Please design the jaw for folding pliers. Two identical jaws, one turned over, cross on a rivet with a 5.9 mm shank and flush 7.6 mm heads, 7 mm over both.

Datum: rivet axis; x along the closing line to the tip, y to the jaw's back, z = 0 where the jaws meet.

- Handle pivot: 4.95 mm barrel at (-16.3, -8.7). The handle is 9.25 mm wide inside.
- Handle open: it points backwards, 6.3° toward -y. Its floor, 7.3 to 8.5 mm from the pivot on the +y side, ends level with it and needs a stop.
- Handle folded: it lies along +x.
- In both positions a spring nose presses from the floor side, 3.2 mm along the handle.
- Wire cutter: 1.9 mm thick, from z = 0 to -1.9; M2.5 screw at (13.2, 4.6). Its edge runs from x = 9.6 to 17.8 at y = -0.2. Its body spans x = 8.8 to 17.15 and ends at y = 7.35, with a 3 mm radius at the corner toward the tip; below y = 2.1 a lip reaches x = 18.7.

Reach 45 mm, tips opening 25 mm. Squeeze 300 N, 80 mm from the rivet and 62 from the pivot. Wet use. 100,000 a year.

The shape has a half lap, a cam and a tapered nose, so I cast it in 420 stainless, machine the holes and cutter pocket, harden it and grind the running faces.

The jaw is 51 mm long and opens 16.7° to each side, which gives 29 mm at the tips. The squeeze puts 300 x 80 / 51 = 470 N on the tip. The nose tapers to 1.6 x 2.4 mm. Its worst section is 3.7 mm behind the tip, 2.35 mm deep and 3.2 mm thick: 470 x 3.7 / (3.2 x 2.35² / 6) = about 590 MPa, which hardened 420 bears.

The tang is a 5.9 mm radius cam. The spring nose drops onto a flat 5 mm from the pivot when the handle is open, and into a notch when it is folded. Beside the flat a shoulder takes the floor's push: 300 x 62 / 7.8 = 2.4 kN, or 320 MPa on 7 x 1.06 mm. A boss 9.1 mm long fills the handle with 0.15 mm of play.

CAD program (FreeCAD, mm):

```python
"""Jaw."""

import FreeCAD as App
import Part
from FreeCAD import Vector
from math import atan2, degrees, radians, sin, tan

SHORT_T = 1.9
WASHER_T = 0.3
STACK, SIDE_PLAY = 2 * SHORT_T + 2.5 * WASHER_T, 0.15  # STACK is half the boss's length and INNER half the handle's inside width; the pivot's screw takes up the play
INNER = STACK + SIDE_PLAY / 2
BORE = 5
JAW_L, JAW_T, TIP_W, TIP_T, TAPER_FROM, JAW_CHAMFER = 51, 7, 1.6, 2.4, 29, 1.1
HUB_R, BOSS_R, TANG = 9.4, 4.5, (-16.3, -8.7)
CAM_R, CAM_FLAT = 5.9, 5  # the tang is a cam: the tang spring drops onto its flat when the handle is open
CAM_NOTCH = [(0, -6.55), (2.25, -4.65, 1), (5, -4.65), (5, -8), (0, -8)]  # and into this notch when it is folded
JAW_BACK = (-1.8, 15.2)  # this corner meets the other jaw's tang and ends the opening
GRIP_TEETH = [(19.5, 2.2), (21.5, 1.7), (23, 2.6), (24, 2), (25.2, 2.9), (26.5, 2.1), (28, 3), (29.2, 1.9), (30.4, 2.6), (31.5, 1.3), (32.7, 1.8), (33.5, 0.5), (35, 0)]
FINE_FROM, FINE_PITCH, FINE_COUNT, FINE_DEPTH = 36, 1, 14, 0.2
NECK = [(-9, -0.5), (-16, -0.5), (-16, -13.35), (-7.4, -13.35, 5), (2.1, -10.6, 3), (6.5, -6.8)]
LAP = [(-9.9, -17), (17.2, -17), (17.2, 7.4, 3), (8.3, 7.4), (8.3, 17), (-9.9, 17)]  # half lap, and the pocket that backs the cutter
RIVET_HEAD = 7.6
RIVET_HOLE = 6
CUTTER_AT = (13.2, 4.6)
CUTTER_THREAD = 2.5
HALF_W = 8.5
SPLAY = 6.3


def rounded(corners):
    """A face through the corners, with their radii."""
    points = [Vector(c[0], c[1], 0) for c in corners]
    bends = []
    for i, corner in enumerate(corners):
        point = points[i]
        if len(corner) < 3:
            bends.append([point])
            continue
        radius = corner[2]
        back = (points[i - 1] - point).normalize()
        ahead = (points[(i + 1) % len(points)] - point).normalize()
        half = back.getAngle(ahead) / 2
        start = point + back * (radius / tan(half))
        middle = point + (back + ahead).normalize() * (radius / sin(half) - radius)
        end = point + ahead * (radius / tan(half))
        bends.append([start, middle, end])
    edges = []
    for bend, following in zip(bends, bends[1:] + bends[:1]):
        if len(bend) == 3:
            edges.append(Part.Arc(*bend).toShape())
        edges.append(Part.LineSegment(bend[-1], following[0]).toShape())
    return Part.Face(Part.Wire(edges))


def plate(corners):
    """The rounded face at the jaw's full thickness, centred on z = 0."""
    return rounded(corners).extrude(Vector(0, 0, JAW_T)).translated(Vector(0, 0, -JAW_T / 2))


def on_tang(shape):
    """Turn a shape by the splay and move it to the tang."""
    return shape.rotated(Vector(0, 0, 0), Vector(0, 0, 1), SPLAY).translated(Vector(*TANG, 0))


def bevel(start, end, z, angle, reach=12):
    """The wedge to cut away for a slope along a straight edge: the metal lies to its left and rises from z; a negative angle is the underside."""
    along, slope, side = Vector(*end, 0) - Vector(*start, 0), tan(radians(angle)), 1 if angle > 0 else -1
    left = Vector(-along.y, along.x, 0).normalize()
    section = [(-2, -2 * slope), (reach, reach * slope), (reach, reach * slope + side * 5), (-2, reach * slope + side * 5)]
    points = [Vector(*start, z) + left * x + Vector(0, 0, y) for x, y in section]
    return Part.Face(Part.makePolygon([*points, points[0]])).extrude(along)


fine = [(FINE_FROM + (k + part) * FINE_PITCH, depth) for k in range(FINE_COUNT) for part, depth in ((0, 0), (0.3, FINE_DEPTH), (0.6, 0))]
profile = [(0, 0), (9, GRIP_TEETH[0][1]), *GRIP_TEETH, *fine, (JAW_L, 0), (JAW_L, TIP_W, 0.4), (*JAW_BACK, 2), (-6.9, 6.3)]

jaw = plate(profile)
hub = Part.makeCylinder(HUB_R, JAW_T, Vector(0, 0, -JAW_T / 2))
jaw = jaw.fuse(hub.rotated(Vector(0, 0, 0), Vector(0, 0, 1), 90))  # turned so that its seam lies inside the jaw
jaw = jaw.fuse(plate(NECK))

cam = on_tang(Part.makeCylinder(CAM_R, JAW_T, Vector(0, 0, -JAW_T / 2)))
flat = on_tang(plate([(-CAM_R, CAM_FLAT, 0.6), (0, CAM_FLAT, 0.6), (0, CAM_FLAT + CAM_R, 0.6), (-CAM_R, CAM_FLAT + CAM_R, 0.6)]))
shoulder = on_tang(plate([(0, 0), (2, 0), (2, HALF_W - 0.4), (0, HALF_W - 0.15)]))  # shoulder that the handle's floor bears on
notch = plate(CAM_NOTCH).translated(Vector(*TANG, 0))
jaw = jaw.fuse(cam).cut(flat).fuse(shoulder).cut(notch)

for side in (1, -1):
    jaw = jaw.cut(bevel((JAW_L, -2), (JAW_L, 16), side * TIP_T / 2, side * degrees(atan2((JAW_T - TIP_T) / 2, JAW_L - TAPER_FROM)), 25))
    jaw = jaw.cut(bevel((JAW_L, TIP_W), (JAW_BACK[0] - 3.9, JAW_BACK[1] + 1), side * (JAW_T / 2 - JAW_CHAMFER), side * 45, 2))

jaw = jaw.fuse(Part.makeCylinder(BOSS_R, 2 * STACK, Vector(*TANG, -STACK)))
jaw = jaw.cut(rounded(LAP).extrude(Vector(0, 0, -INNER)))

jaw = jaw.cut(Part.makeCylinder(RIVET_HOLE / 2, JAW_T, Vector(0, 0, -JAW_T / 2)))
jaw = jaw.cut(Part.makeCone(RIVET_HEAD / 2, 0, RIVET_HEAD / 2, Vector(0, 0, JAW_T / 2), Vector(0, 0, -1)))
jaw = jaw.cut(Part.makeCylinder(BORE / 2, 2 * STACK, Vector(*TANG, -STACK)))
jaw = jaw.cut(Part.makeCylinder(CUTTER_THREAD / 2, JAW_T, Vector(*CUTTER_AT, -JAW_T / 2)))

result = jaw.removeSplitter()
Part.show(result)
```
